Each leg of a toy robot is rocked by a fork on its top, and your part turns in that fork. Two per toy, 200,000 a year.

The datum is the crank shaft's axis at the gearbox's outer wall. The shaft is a 2.5 mm steel hexagon. A bush ends 0.3 mm outside the wall and a clip sits 5.3 mm outside it; your part fills the space between them, since the clutch spring's load passes through it.

The fork is ABS, lies from 1.2 to 5 mm outside the wall and has a slot 9.8 mm wide. The slot's floor is 7.7 mm below the axis. The leg pivots 22.2 mm below the axis and should rock 6 degrees each way.

The shaft turns at 71 rpm and its clutch slips at 0.08 N m. Grease at assembly only.

The throw follows from the swing: 22.2 × sin 6° = 2.3 mm. A round disc on that offset, 9.6 mm across, fills the fork's slot with 0.2 mm of play. At its lowest point it reaches 2.3 + 4.8 = 7.1 mm down, clear of the slot's floor.

The disc is 5 mm thick and closes the stack between bush and clip. The hexagon bore is 0.04 mm tight on the shaft, with a lead-in at its mouth. On the thin side about 1.1 mm of wall is left outside it.

When the clutch slips at mid-stroke the disc pushes the fork with 0.08 / 0.0023 = 35 N. Acetal slides well on greased ABS, and moulding gives the hexagon and the offset in one shot.

On the thick side a 3 mm hole evens out the wall, so the disc cools round. The gate's mark sinks in a dimple on the gearbox side.

The model, in CadQuery:

```python
"""Eccentric. z runs outward along the crank shaft from the gearbox's middle, so the outer wall, the brief's datum, lies at z = 11.2 (CASE_Y)."""

import math
import cadquery as cq

LEAD = 0.4
CASE_IN = 9.6
CASE_WALL = 1.6
CASE_Y = CASE_IN + CASE_WALL
CRANK_HEX = 2.5
PRESS = 0.04
DIMPLE = 0.5
LEVER_Y = CASE_Y + 0.3
LEVER_T = 5
ECCENTRIC_R = 2.3
ECCENTRIC_D = 9.6
ECCENTRIC_GATE = (ECCENTRIC_R, 3)


def lead_in(at, d, mouth, depth=LEAD):
    """The chamfer at the mouth of a hole of diameter d, which runs on upward from there."""
    reach = depth + 0.1
    return cq.Solid.makeCone(d / 2 + depth, d / 2 + depth - reach, reach, cq.Vector(*at, mouth))


def dimple(at, face, d=2):
    """Sinks a gate's scar into the part above a face."""
    slope = DIMPLE * math.tan(math.radians(20))
    base = d / 2 + 0.2 - slope
    return cq.Solid.makeCone(base, base - slope, DIMPLE, cq.Vector(*at, face))


disc = (
    cq.Workplane("XZ", origin=(ECCENTRIC_R, 0, 0))
    .polyline([
        (0, LEVER_Y),
        (ECCENTRIC_D / 2, LEVER_Y),
        (ECCENTRIC_D / 2, LEVER_Y + LEVER_T - 0.6),
        (ECCENTRIC_D / 2 - 0.4, LEVER_Y + LEVER_T),
        (0, LEVER_Y + LEVER_T),
    ])
    .close()
    .revolve(360, (0, 0, 0), (0, 1, 0))
)

# A tight socket for a hexagon shaft, with a lead-in at its mouth.
socket = (
    cq.Workplane("XY", origin=(0, 0, LEVER_Y - 1))
    .polygon(6, (CRANK_HEX - PRESS) / math.cos(math.radians(30)))
    .extrude(LEVER_T + 2)
)
pin_hole = (
    cq.Workplane("XY", origin=(ECCENTRIC_R + 1.9, 0, LEVER_Y - 1))
    .circle(3 / 2)
    .extrude(LEVER_T + 2)
)

result = (
    disc
    .cut(socket)
    .cut(cq.Workplane(obj=lead_in((0, 0), CRANK_HEX - 0.1, LEVER_Y)))
    .cut(pin_hole)
    .cut(cq.Workplane(obj=dimple(ECCENTRIC_GATE, LEVER_Y)))
)
```
